- Folding arm that carries one rotor drive of a small drone. It swings 115° anticlockwise from open, seen from above.
- Datum: rotor axis x = y = 0, x outward, z up from the arm's underside.
- Hinge: crosses (−84.5, 0, 6.7). Its top leans 6° toward a line 32.5° clockwise of outward. Two thrust pads 10.8 apart carry tapered journals, ø3.8 at the pad and 8° a side: upper 2.4 long, lower 5.5.
- Body opening at the root: z −1.5 to 9.5 at its front end, rising to z 0.5 to about 13 at its rear, since the arm climbs over the rear arm's knuckle as it folds. Its edges stop the arm.
- Spring tooth: 5.95 from the hinge, 217.5° anticlockwise of outward when open, lifts 0.95.
- Drive cap: seats at z 16.5, screws at radius 10.1, ±68°. Motor ø8.5 at x −8.55, down to z 5.3; gears below.
- Lamp window in the end: 21 wide, z 11 to 16.5.
- Cover: 0.9 plate let into the underside, flush at z 0. Four 1.4 × 5 screws hold it: two in line with the cap's, two on the centre line at x −21.3 and −66.5. A blade guard can be screwed on from above at x −21.3.
- Four wires run to the body.
- Load: 0.75 N up at the rotor. Straight-pull mould; 100,000 a year.

At the hinge the thrust makes 0.75 × 84.5 = 63 N·mm, so stiffness, wires and moulding shape the arm more than strength does.

I mould it in ABS as a channel open below, 12 × 9 mm with 1 mm walls, which leaves room for the wires and pulls straight. It widens to a 13.4 mm box round the motor and a round pod of 26.4 mm for the gears.

The root carries two tapered sockets along the leaning hinge. Their 8° taper exceeds the 6° lean, so the straight mould can still release them. Two ridges outside, at 211.5° and 112.5°, catch the spring when the arm is open and folded. On each ridge the flank toward its stop is steep, 62°, and the flank toward the travel is 38°. A 1.2 mm bulkhead and a web stiffen the root against the stops.

The wires pass two slots with a screw boss between them and bend round it, so a tug ends there. Two combs and a fence in the pod keep the lamp leads off the gears.

CAD program (build123d, mm):

```python
"""Front arm left."""

import math
from functools import cache
from build123d import *

ARC = "arc"  # marks the middle point of an arc in an outline
SIDES = (1, -1)  # left, right
CAP_WALL = 0.95
PLATE = 0.9
WALL, DRAFT = 1.0, 1
SHUT_OFF = 3  # draft of openings
POD_SCREW_L = 5
POD_PILOT = 1.1
POD_BOSS = 2.9
TIP_ROOM = 0.6
FRONT_PIVOT, FRONT_ANGLE, FRONT_LENGTH, FRONT_Z = (31, -28), -37.5, 84.5, 20.5
REAR_PIVOT, REAR_ANGLE, REAR_LENGTH, REAR_Z = (45, 48), 30, 64, 15.5
FRONT_FOLD = 115
LEAN, LEAN_TOWARD = 6, -70  # the front hinge leans, so that the arm climbs over the rear knuckle
LEAD_IN = 0.4
ROOT_TUBE = 6.6
HINGE_PLAY = 0.2
BULKHEAD, BULKHEAD_T, ROOT_SCREW = 9.2, 1.2, 18  # from the hinge
STUB_D, STUB_H, STUB_TAPER, COLLAR = 3.8, {1: 2.4, -1: 5.5}, 8, 0.8  # a front hinge's upper and lower journal
ROOT_OFFSET = (-0.45, 0.3)  # of the front root's tube, which follows the leaning hinge
DETENT_Z = 6.7
STEEP, GENTLE, CREST = 62, 38, 0.5  # a ridge is steep toward its stop and gentle toward the travel; the spring's tooth is itself gentle on the side that leaves the folded stop
RIDGE_R = 6.9
OPEN_LEAD = 6
FOLD_LEAD = 10
FRONT_DETENT = 217.5
FRONT_RIDGES = (FRONT_DETENT - FRONT_FOLD + FOLD_LEAD, FRONT_DETENT - OPEN_LEAD)
BEAM_W, BEAM_H, ARM_BEVEL = 12, 9, 0.35
ARM_WALL = {FRONT_LENGTH: WALL, REAR_LENGTH: CAP_WALL}
BOX_EXTRA = {FRONT_LENGTH: 0.1, REAR_LENGTH: 0}  # the long arm's box has a thicker wall, through which the melt runs from the pod to the beam
BOX_X, BOX_W, POD_R, SEAM_Z = -26, 13.4, 13.2, 16.5
BULGE_X = -12
BOX_SCREW_X, CAP_SCREW_R, CAP_SCREW_ANGLE = -21.3, 10.1, 68
POD_LENS_Y = 10.5
POD_LENS_Z = 11
FENCE, COMBS = [(-2.7, -8.3), (-6.6, -6.3)], [(7.1, -CAP_SCREW_ANGLE), (10.3, -108)]  # they keep the left pod's lamp leads off the gear; a comb's radius and angle
COMB_Z, COMB_SLOT, WIRE_SLOT, CHICANE = 11.3, 1.05, 1.2, 7
WIRE_GATE = [(148, 212), (148, 221)]  # round the rear and the front root


def tan(degrees):
    return math.tan(math.radians(degrees))


def polar(r, degrees, about=(0, 0)):
    return about[0] + r * math.cos(math.radians(degrees)), about[1] + r * math.sin(math.radians(degrees))


def beside(pivot, degrees, along, across):
    """The point so far along a line from the pivot, and so far to its left."""
    return polar(across, degrees + 90, polar(along, degrees, pivot))


def rect(x0, x1, y0, y1):
    return [(x0, y0), (x1, y0), (x1, y1), (x0, y1)]


def outline(points, z=0.0, inset=0.0):
    """A closed wire of lines and arcs through anticlockwise points, moved in by inset."""
    count = len(points)
    corners = [k for k in range(count) if len(points[k]) == 2]
    runs = [(a, *((a + 1) % count,) * ((a + 1) % count != b), b) for a, b in zip(corners, corners[1:] + corners[:1])]
    edge = lambda ends: Edge.make_line(*ends) if len(ends) == 2 else Edge.make_three_point_arc(*ends)
    spots, normals = [Vector(*p[:2], z) for p in points], [[] for _ in points]
    for run in runs:
        line = edge([spots[k] for k in run])
        for k, t in zip(run, (0, 1) if len(run) == 2 else (0, 0.5, 1)):
            normals[k].append(Vector(0, 0, 1).cross(line.tangent_at(t)))
    spots = [p + (n[0] + n[-1]) * (inset / (1 + n[0].dot(n[-1]))) for p, n in zip(spots, normals)]
    return Wire([edge([spots[k] for k in run]) for run in runs])


def drafted(points, z0, z1, draft=DRAFT, inset=0.0, at=None):
    """An outline drawn from z0 to z1, narrowing toward z1; it has its size at z0, or at the height at."""
    lean = lambda z: inset + (z - (z0 if at is None else at)) * math.copysign(1, z1 - z0) * tan(draft)
    return Solid.make_loft([outline(points, z, lean(z)) for z in (z0, z1)], ruled=True)


def moulded(points, z0, z1, angle, inset, at):
    """Like drafted, for an outline whose arcs run on smoothly from its lines: their faces are true cones."""
    with BuildPart() as block:
        extrude(Face(outline(points, z0, inset)), z1 - z0, dir=(0, 0, 1))
        draft([f for f in block.faces() if abs(f.normal_at().Z) < 0.1], Plane.XY.offset(at), math.copysign(angle, z1 - z0))
    return block.part


def peg(at, z0, z1, d, draft=0.6):
    """A boss or a core pin that grows from z0 and is d across at its free end z1."""
    plane, high = Plane((*at, z0), x_dir=(1, 0, 0), z_dir=(0, 0, z1 - z0)), abs(z1 - z0)
    return Solid.make_cone(d / 2 + high * tan(draft), d / 2, high, plane) if draft else Solid.make_cylinder(d / 2, high, plane)


def pilot(at, mouth, tip, d):
    """A cored hole for a thread-forming screw, with room beyond the screw's tip."""
    return peg(at, mouth, tip + math.copysign(TIP_ROOM, tip - mouth), d - 0.05, 0.5)


def rib(a, b, z0, z1, thick=0.9):
    """A rib from a to b that grows from z0 and is so thick at its free edge z1."""
    way = math.degrees(math.atan2(b[1] - a[1], b[0] - a[0]))
    return drafted([beside(p, way, 0, t * thick / 2) for p, t in ((a, -1), (b, -1), (b, 1), (a, 1))], z0, z1, 0.6, at=z1)


FRONT_ROTOR, REAR_ROTOR = polar(FRONT_LENGTH, FRONT_ANGLE, FRONT_PIVOT), polar(REAR_LENGTH, REAR_ANGLE, REAR_PIVOT)
PODS = [Location((s * x, y, z), (0, 0, 90 - s * (90 - angle))) for (x, y), z, angle in ((FRONT_ROTOR, FRONT_Z, FRONT_ANGLE), (REAR_ROTOR, REAR_Z, REAR_ANGLE)) for s in SIDES]
CAP_SCREWS = [polar(CAP_SCREW_R, s * CAP_SCREW_ANGLE) for s in SIDES]
POD_BOSSES = [*CAP_SCREWS, (BOX_SCREW_X, 0)]
FRONT_HINGE = Plane((*FRONT_PIVOT, FRONT_Z + DETENT_Z), z_dir=(*polar(tan(LEAN), LEAN_TOWARD), 1))
COLLAR_LOW, COLLAR_HIGH = -DETENT_Z - COLLAR, BEAM_H - DETENT_Z + COLLAR  # the front root's thrust faces, along its hinge


def pod_window(grow=0.0):
    return drafted(rect(6.5, 18, -POD_LENS_Y, POD_LENS_Y), SEAM_Z + grow, POD_LENS_Z - grow, SHUT_OFF, -grow, at=POD_LENS_Z)


def gate_pocket():
    """Room in the window's sill for the stub of the lens's gate."""
    return drafted(rect(POD_R - 2.2, POD_R - 0.65, -1.5, 1.5), POD_LENS_Z + 1, POD_LENS_Z - 0.5, SHUT_OFF, at=POD_LENS_Z - 0.5)


def pod(inset, z0, z1=SEAM_Z):
    return peg((0, 0), z0, z1, 2 * (POD_R - inset - z1 * tan(DRAFT)), DRAFT)


def beam_plan(length):
    r = BEAM_W / 2
    return [(-length, -r), (BOX_X + 6, -r), (BOX_X + 6, r), (-length, r), (-length - r, 0, ARC)]


BOX_PLAN = rect(BOX_X, -5, -BOX_W / 2, BOX_W / 2)


@cache
def arm_room(length, inset):
    """The room in an arm: open below, and open above in the pod."""
    with BuildPart() as room:
        add(drafted(BOX_PLAN, -1, SEAM_Z + 1, inset=inset + BOX_EXTRA[length], at=0))
        add(Solid.make_box(12, 20, 5, Plane((BOX_X - 1, -10, SEAM_Z - inset))).cut(peg((BULGE_X + 0.3, 0), 10, 30, 11.4, 0)), mode=Mode.SUBTRACT)
        add(moulded(beam_plan(length), -1, BEAM_H - inset, DRAFT, inset, 0))
        add(pod(inset, -1, SEAM_Z + 1))
    return room.part


def wire_height(length):
    """A front arm's four wires, or a rear arm's two, lie one on the other."""
    return 4 if length == FRONT_LENGTH else 3


def wire_gate(length):
    """The notch in the root through which the wires leave for the body."""
    sides = WIRE_GATE[length == FRONT_LENGTH]
    return drafted([polar(r, angle, (-length, 0)) for r, angle in ((4.3, sides[0]), (10, sides[0]), (10, sides[1]), (4.3, sides[1]), (4.3, 180))], -1, wire_height(length), SHUT_OFF, at=4)


def detent_ridge(root, angle, flanks):
    """A ridge up the root, with its clockwise and its anticlockwise flank."""
    before, after = (CREST / 2 + 1.4 / tan(flank) for flank in flanks)
    section = [(RIDGE_R - 1.4, -before), (RIDGE_R, -CREST / 2), (RIDGE_R, CREST / 2), (RIDGE_R - 1.4, after)]
    return drafted([beside(root, angle, *p) for p in section], 0, BEAM_H - 0.6, at=DETENT_Z)


def upper_pilots():
    """Screw holes for the cap, and one in the box for a blade guard."""
    return [pilot(at, SEAM_Z + 0.5, SEAM_Z + 1.2 - POD_SCREW_L, POD_PILOT) for at in POD_BOSSES]


def pod_boss(at):
    """A screw boss up the pod, tied to its wall."""
    return [peg(at, SEAM_Z, PLATE, POD_BOSS), rib(at, polar(POD_R - 0.9, math.degrees(math.atan2(at[1], at[0]))), SEAM_Z, PLATE, 1.2)]


def arm(length, ridges):
    """What all arms share: beam, box and pod, open below, with the root's detent ridges at these angles."""
    root, wall = (-length, 0), ARM_WALL[length]
    with BuildPart() as part:
        extrude(Face(outline(beam_plan(length))), BEAM_H, taper=DRAFT)
        chamfer(part.edges().group_by(Axis.Z)[-1], ARM_BEVEL)
        extrude(Face(outline(BOX_PLAN)), SEAM_Z, taper=DRAFT)
        chamfer(part.edges().group_by(Axis.Z)[-1], ARM_BEVEL)
        add([pod(0, 0), detent_ridge(root, ridges[0], (STEEP, GENTLE)), detent_ridge(root, ridges[1], (GENTLE, STEEP))])
        add([arm_room(length, wall), wire_gate(length)], mode=Mode.SUBTRACT)
        for at in CAP_SCREWS:
            add(pod_boss(at))
        add([peg((BOX_SCREW_X, 0), SEAM_Z - wall / 2, PLATE, POD_BOSS), rib((BOX_SCREW_X, -5.7), (BOX_SCREW_X, 5.7), SEAM_Z - wall / 2, 11, wall)])
        add(peg((ROOT_SCREW - length, 0), BEAM_H - wall / 2, PLATE, POD_BOSS, DRAFT))
        x = BULKHEAD - length  # a bulkhead and a web take the stop's force; between two slots the wires bend round the boss, which takes their pull
        for at, thick in ((x, BULKHEAD_T), (ROOT_SCREW + CHICANE - length, wall)):
            add(rib((at, -5.3), (at, 5.3), BEAM_H - wall / 2, PLATE, thick))
            add(drafted(rect(at - 2, at + 2, -WIRE_SLOT / 2, WIRE_SLOT / 2), 0, wire_height(length), at=4), mode=Mode.SUBTRACT)
        add(rib((2.8 - length, 0), (x, 0), BEAM_H - wall / 2, 4.2, wall))
        add([*upper_pilots(), *(pilot(at, 0, POD_SCREW_L, POD_PILOT) for at in POD_BOSSES), pilot((ROOT_SCREW - length, 0), 0, BEAM_H - wall - TIP_ROOM - 0.2, POD_PILOT)], mode=Mode.SUBTRACT)
        add(peg((BOX_SCREW_X, 0), SEAM_Z + 1, SEAM_Z - 0.4, 1.7, 0), mode=Mode.SUBTRACT)
    return part.part


ARM_HINGE = Plane(PODS[0].inverse() * FRONT_HINGE.location)  # the front hinge, in the left arm


def root_sockets():
    """Upper socket, its lead-in, and lower socket."""
    taper = lambda face, way: peg((0, 0), face + way, face - way * (STUB_H[way] + 0.3), STUB_D + HINGE_PLAY - 2 * (STUB_H[way] + 0.4) * tan(STUB_TAPER), STUB_TAPER)
    lead_in = peg((0, 0), COLLAR_HIGH + 0.1, COLLAR_HIGH - 2 * LEAD_IN, STUB_D - LEAD_IN, 35)
    return [ARM_HINGE.location * socket for socket in (taper(COLLAR_HIGH, 1), lead_in, taper(COLLAR_LOW, -1))]


def comb_slots():
    return [drafted([beside((0, 0), angle, *p) for p in rect(r - COMB_SLOT / 2, r + COMB_SLOT / 2, -0.8, 0.8)], SEAM_Z + 1, COMB_Z, SHUT_OFF, at=COMB_Z + 0.5) for r, angle in COMBS]


@cache
def make_front_arm_left():
    root = (ROOT_OFFSET[0] - FRONT_LENGTH, ROOT_OFFSET[1])
    with BuildPart() as tube:
        add(peg(root, BEAM_H - WALL / 2, -2, ROOT_TUBE))
        add(peg(tuple(ARM_HINGE.offset(COLLAR_HIGH).origin)[:2], BEAM_H - WALL / 2, BEAM_H + 2, ROOT_TUBE - 0.4))
        split(bisect_by=ARM_HINGE.offset(COLLAR_LOW), keep=Keep.TOP)
        split(bisect_by=ARM_HINGE.offset(COLLAR_HIGH), keep=Keep.BOTTOM)
    with BuildPart() as part:
        add(arm(FRONT_LENGTH, FRONT_RIDGES))
        add(tube.part)
        add([rib((BOX_X - 6, s * 3.6), (BOX_X - 6, s * 5.3), BEAM_H - WALL / 2, PLATE, WALL) for s in SIDES])  # ledges for the cover
        (r, inner), (_, outer) = COMBS  # two combs and a fence for the lamp leads
        add([rib(polar(r - 1.6, inner), polar(CAP_SCREW_R - 1, inner), SEAM_Z, COMB_Z - 1.5, WALL), rib(FENCE[0], polar(POD_R - 0.9, outer), SEAM_Z, COMB_Z - 1.5, WALL), rib(*FENCE, SEAM_Z, PLATE, WALL)])
        add([*root_sockets(), *comb_slots(), pod_window(0.01), gate_pocket()], mode=Mode.SUBTRACT)
    return part.part


result = make_front_arm_left()
```
